- Carries one end of a wheel axle under the deck of a welding carriage. One piece must serve the front right corner and, turned half round, the rear left.
- Datum: the axle's axis, and the plane of the axle's shoulder; "out" is toward the wheel.
- Bearing 6004 (20 x 42 x 12) sits against the shoulder. Bearing middles are 188 mm apart on the axle.
- The wheel's 27 mm hub turns from 12 mm out; its rim begins 26 mm out.
- Deck underside: 95.2 mm above the axis, with 9 mm holes 9.5 out, 16 and 42 mm toward the carriage's middle. At the rear these are slots, 9 mm wide, that let the block move 5 mm away from the middle and 1 mm toward it.
- The deck's front lip comes down to 58 mm above the axis, 7 to 12 mm beyond it.
- Front handle: screwed on through a 3 mm nose sheet that seats 40 mm beyond the axis, both with 9 mm holes 20 below and 49 above. At the rear, a screw at the upper place pulls the block along to tension a chain.
- Floor 50 mm below the axis.
- Wheel load up to 2 kN, 38 mm out.
- 240 a year.

The wheel overhangs its bearing, so the bearing carries 2,000 x 220 / 188 = 2.3 kN. Spread over a 42 x 12 mm seat that is under 5 MPa, easy for aluminium, so I mill the block from 19 mm 6061-T6 plate. That thickness stays 7 mm clear of the wheel's rim.

The seat opens inward and is 12 mm deep. Behind it a 36 mm hole leaves a 7 mm thick lip that stops the outer ring, while the wheel's hub turns freely inside.

The profile is an offset bracket. The upper part rises to the deck on the inner side of the axle, and the nose is stepped down to 57 mm, so it passes 1 mm under the deck's lip and reaches the handle's nose sheet 40 mm beyond the axis. Two M8 threads in the top take the deck screws. Two in the nose take the handle, and the upper is deeper, 22 mm, because at the rear it takes the tensioning screw. The bottom stays 22 mm off the floor.

CAD program (CadQuery, mm):

```python
"""Right axle block."""

import cadquery as cq

P5 = 4.76
P19 = 19.05
PITCH = {3: 0.5, 4: 0.7, 5: 0.8, 6: 1, 8: 1.25, 10: 1.5, 12: 1.75, 14: 2}  # ISO 261
CORE = {3: 2.5, 4: 3.3, 5: 4.2, 6: 5, 8: 6.8, 10: 8.5, 12: 10.2, 14: 12}
BEARINGS = {"6001": (12, 28, 8), "6002": (15, 32, 9), "6004": (20, 42, 12), "6200": (10, 30, 9), "7202": (15, 35, 11)}  # all sealed on both sides
EDGE = 0.5
DECK_TOP = 150
SKIRT_Z = 22
FENDER_Z = 108
WHEEL_D = 100
AXLE_Z = WHEEL_D / 2
BLOCK_NOSE = 40
BLOCK_SCREWS = (16, 42)
ARM_SCREWS_Z = (30, 99)


def tapped(d, depth):
    """A blind thread, drilled three pitches deeper."""
    r, core = d / 2, CORE[d] / 2
    floor = depth + 3 * PITCH[d]
    return (
        cq.Workplane("XZ")
        .polyline([(0, 0), (r, 0), (r, depth), (core, depth), (core, floor), (0, floor + 0.6 * core)])
        .close()
        .revolve(360, (0, 0, 0), (0, 1, 0))
    )


top, (_, outside, width) = DECK_TOP - P5 - AXLE_Z, BEARINGS["6004"]
step, low = FENDER_Z - AXLE_Z - 1, SKIRT_Z - AXLE_Z

bearer = (
    cq.Workplane("YZ")
    .polyline([(-BLOCK_NOSE, low), (32, low), (32, 34), (54, 60), (54, top), (2, top), (2, step), (-BLOCK_NOSE, step)])
    .close()
    .extrude(P19)
)
# the three large rounds down the back, then the inner corner under the deck
bearer = bearer.edges("|X").edges(cq.selectors.BoxSelector((0, 31, low - 1), (P19, 55, 61))).fillet(20)
bearer = bearer.edges(cq.selectors.NearestToPointSelector((P19 / 2, 2, step))).fillet(7)

# bearing seat with a lead-in
bearer = bearer.cut(cq.Workplane("YZ").circle(outside / 2).extrude(width))
bearer = bearer.faces("<X").edges(cq.selectors.RadiusNthSelector(-1)).chamfer(EDGE)
bearer = bearer.cut(cq.Workplane("YZ").circle(36 / 2).extrude(P19))

for y in BLOCK_SCREWS:
    bearer = bearer.cut(tapped(8, 22).rotate((0, 0, 0), (1, 0, 0), 180).translate((P19 / 2, y, top)))
for z, depth in zip(ARM_SCREWS_Z, (16, 22)):
    bearer = bearer.cut(tapped(8, depth).rotate((0, 0, 0), (1, 0, 0), -90).translate((P19 / 2, -BLOCK_NOSE, z - AXLE_Z)))

result = bearer
```
